The figure's left shoe, glossy black, carries the leg and keeps the whole figure upright on a shelf that slopes by 8 degrees. Datum is the leg's axis where it meets the shelf. An ABS leg of 11 mm fore and aft by 9.8 across rests on the shoe's top, 7.8 mm up, with a tenon of 8.2 x 6.8 mm reaching 3.5 mm further down. The figure weighs 59 g; its centre of mass is 63 mm up and about 3 mm ahead of the leg's axis, and the body's midline is 10 mm to the right, where the right shoe begins its own room. Only the sole's underside is out of sight. Per year, 10,000 are made.

On an 8 degree slope the weight shifts by 63 x tan 8 = 9 mm, so the sole must reach at least 6 mm behind the leg and 12 ahead. It reaches 11 and 19, a length of 30, which gives 12 degrees backward and 14 forward on stiff legs with the toes straight ahead. The 17 mm width is set 2.7 mm outward, which widens the stance and, in that position, keeps the inner side 4.2 mm from the midline.

The shoe is an ABS shell with 1.5 mm walls, cored from the sole to keep sink marks out of the gloss. The top takes the tenon in a socket of 8.4 x 7 mm, with 0.2 mm of play for cement. A collar round the socket runs into the inner wall, and ribs brace it; both are 0.8 mm thick. They all end 4.3 mm above the shelf, so only the shell's rim stands on it. The 0.8 mm is 53% of the wall's thickness, where a glossy face allows about 60; ribs of 1.1 mm would be 73% and could sink. Beside a plain socket the inner wall would be about 2 mm thick and could sink too, so the socket's inner face is recessed by 0.5 mm, which leaves about 1.6. The recess runs right into the corners, where nearly 2 mm would otherwise remain. A 0.8 mm rib in its middle keeps the tenon in place, the cement holds on the other three sides, and the leg covers it all.

Sides draft by 3 degrees, the toe is rounded by 6 mm and the heel by 2.6. The side edges are rounded by 2 mm, and on the inner side that begins 3.5 mm from the leg's axis, while the leg reaches 4.9: a plain rounding would leave a gap of up to 0.6 mm open under its edge, in plain sight. So under the leg the rounding is filled up level with the top, in the leg's own outline. The mould parts at the sole.

The model, in FreeCAD:

```python
"""Left foot."""

import math

import FreeCAD as App
import Part
from FreeCAD import Vector

DRAFT = 1
CEMENT = 0.2  # play across a cemented peg or spigot
LEG_DEPTH, LEG_W, LEG_BEVEL = 11, 9.8, 0.8
FOOT_H = 7.8
TENON_DEPTH, TENON_W, TENON_L = 8.2, 6.8, 3.5
FOOT_L, FOOT_W, FOOT_AHEAD, FOOT_OUT = 30, 17, 4, 2.7
TOE_R, HEEL_R, FOOT_EDGE, FOOT_DRAFT = 6, 2.6, 2, 3
FOOT_WALL, FOOT_RIB = 1.5, 0.8  # ribs and collar stay under 60% of the wall, so that the gloss doesn't sink
SOCKET_SUNK = 0.5  # recess in the socket's inner face, where the wall would be too thick
LEFT = 1
BEVEL_SHIFT = 2 - math.sqrt(2)  # change of a 45 degree bevel's leg per mm of offset


def polygon(points, z):
    """A closed wire through the points, at height z."""
    return Part.makePolygon([Vector(x, y, z) for x, y in points + points[:1]])


def bevelled(width, height, bevel, z):
    """A rectangle with its corners cut off."""
    x, y = width / 2, height / 2
    return polygon([
        (x, bevel - y), (x, y - bevel), (x - bevel, y), (bevel - x, y),
        (-x, y - bevel), (-x, bevel - y), (bevel - x, -y), (x - bevel, -y),
    ], z)


def shoe(side, inset=0):
    """The foot's outer body, or the room in it; the leg stands over the origin, the toe points to -Y."""
    x, y, h = FOOT_W / 2 - inset, FOOT_L / 2 - inset, FOOT_H - inset
    d = h * math.tan(math.radians(FOOT_DRAFT))
    # the wedge narrows along Y, so it is stood up
    body = Part.makeWedge(-x, 0, -y, d - y, d - x, x, h, y, y - d, x - d)
    body = body.transformed(App.Placement(
        Vector(side * FOOT_OUT, -FOOT_AHEAD, 0), App.Rotation(Vector(1, 0, 0), 90)).toMatrix())

    top = [e for e in body.Edges if e.CenterOfMass.z > h - 0.001]
    body = body.makeFillet(TOE_R - inset, [min(top, key=lambda e: e.CenterOfMass.y)])
    top = [e for e in body.Edges if e.CenterOfMass.z > h - 0.001]
    body = body.makeFillet(HEEL_R - inset, [max(top, key=lambda e: e.CenterOfMass.y)])
    return body.makeFillet(FOOT_EDGE - inset, [
        e for e in body.Edges
        if e.CenterOfMass.z > 0.1 and abs(e.CenterOfMass.x - side * FOOT_OUT) > 1])


def socket_outline(inset, z):
    """The socket's outline, drawn in by the draft."""
    x = (TENON_W + CEMENT) / 2 - inset
    y = (TENON_DEPTH + CEMENT) / 2 - inset
    bevel = LEG_BEVEL - BEVEL_SHIFT * inset
    # the recess, on both sides of a rib that keeps the tenon in place
    sunk = -x - SOCKET_SUNK
    rib = FOOT_RIB / 2 + inset
    return polygon([
        (x, bevel - y), (x, y - bevel), (x - bevel, y),
        (sunk, y), (sunk, rib), (-x, rib),
        (-x, -rib), (sunk, -rib), (sunk, -y),
        (x - bevel, -y),
    ], z)


def socket():
    """The room for the shin's tenon in the top of a foot."""
    inset = TENON_L * math.tan(math.radians(DRAFT))
    return Part.makeLoft([socket_outline(inset, FOOT_H - TENON_L), socket_outline(0, FOOT_H)], True, True)


mouth = FOOT_H - TENON_L

# the socket's collar runs into the inner wall; two ribs brace it
collar_l = TENON_W + CEMENT + 2 * FOOT_RIB + FOOT_OUT
collar_w = TENON_DEPTH + CEMENT + 2 * FOOT_RIB
collar = Part.makeBox(collar_l, collar_w, TENON_L, Vector(-FOOT_OUT / 2 - collar_l / 2, -collar_w / 2, mouth))
collar = collar.makeFillet(1, [e for e in collar.Edges if abs(e.CenterOfMass.z - mouth - TENON_L / 2) < 0.001])
long_rib = Part.makeBox(FOOT_RIB, 2 * FOOT_L, TENON_L, Vector(-FOOT_RIB / 2, -FOOT_L, mouth))
cross_rib = Part.makeBox(2 * FOOT_W, FOOT_RIB, TENON_L, Vector(-FOOT_W, -FOOT_RIB / 2, mouth))
inside = collar.multiFuse([long_rib, cross_rib]).removeSplitter()
inside = inside.common(shoe(LEFT, FOOT_WALL / 2))

# under the leg, the edge's rounding is filled up level with the top
spread = FOOT_WALL / 2 * math.tan(math.radians(FOOT_DRAFT))
pad = Part.makeLoft([
    bevelled(LEG_W + 2 * spread, LEG_DEPTH + 2 * spread, LEG_BEVEL + BEVEL_SHIFT * spread, FOOT_H - FOOT_WALL / 2),
    bevelled(LEG_W, LEG_DEPTH, LEG_BEVEL, FOOT_H),
], True, True)

shell = shoe(LEFT).cut(shoe(LEFT, FOOT_WALL))
shell = shell.fuse(inside).removeSplitter()
shell = shell.fuse(pad).removeSplitter()
shell = shell.cut(socket()).removeSplitter()

result = shell
Part.show(result)
```
